- Spreads the load of a heavy camera over the thin deck of a robot's sensor box.
- Datum: the camera's upright axis.
- Camera: 14.5 kg, centre of mass about 300 up. Its round sole is 152 across, with four M8 threads on a 90 circle. A plug with a 20 mm collar hangs from the middle of the sole.
- Deck: 3 mm aluminium with a 120 opening on the axis. Below it, bars 20 wide form a square frame, their middles 165 from the axis.
- Other equipment leaves 185 free on each side of the axis.
- Knocks of 3 g sideways give 128 N m.
- Water must not get in under the camera; flat gaskets can lie above and below.
- The camera should come off from above, as one unit. Two a year.

Bolted straight to 3 mm sheet, the camera would flex the deck at every stone. A plate 320 square reaches 5 over the bars of the frame, so its edge presses on something stiff.

It is laser-cut from 6 mm 5052. Sixteen M5 holes stand on a 294 square, 73.5 apart, which is close enough to press a gasket evenly. Under 128 N m one side's five screws share 128 / 0.294 = 435 N. That force bends the plate over 71 mm, from the sole's edge to the screws. Counting only the sole's width, it gives 31 N m / 912 mm³ = 34 MPa.

Four 9 mm holes on the 90 circle take M8 screws from below. Their heads fit inside the deck's opening, so plate and camera are joined on the bench and lift off together. A 30 mm hole passes the plug. The upper edges are broken before powder coating.

The model, in CadQuery:

```python
"""Adapter plate."""

import math
import cadquery as cq


def polar(r, angle):
    return r * math.cos(math.radians(angle)), r * math.sin(math.radians(angle))


def circle_of(count, d, start=0):
    return [polar(d / 2, start + k * 360 / count) for k in range(count)]


CLEAR = {3: 3.4, 4: 4.5, 5: 5.5, 6: 6.6, 8: 9}
ADAPTER, ADAPTER_T, ADAPTER_ROW = 320, 6, 147
ADAPTER_SCREWS = [(i * ADAPTER_ROW / 2, j * ADAPTER_ROW / 2) for i in range(-2, 3) for j in range(-2, 3) if 2 in (abs(i), abs(j))]
FOOT_BOLTS = circle_of(4, 90)

result = (
    cq.Workplane("XY")
    .box(ADAPTER, ADAPTER, ADAPTER_T, centered=(True, True, False))
    .edges("|Z").fillet(4)
    .faces(">Z").workplane(origin=(0, 0, ADAPTER_T))
    .pushPoints(ADAPTER_SCREWS).hole(CLEAR[5])
    .faces(">Z").workplane(origin=(0, 0, ADAPTER_T))
    .pushPoints(FOOT_BOLTS).hole(CLEAR[8])
    .faces(">Z").workplane(origin=(0, 0, ADAPTER_T))
    .hole(30)
)
```
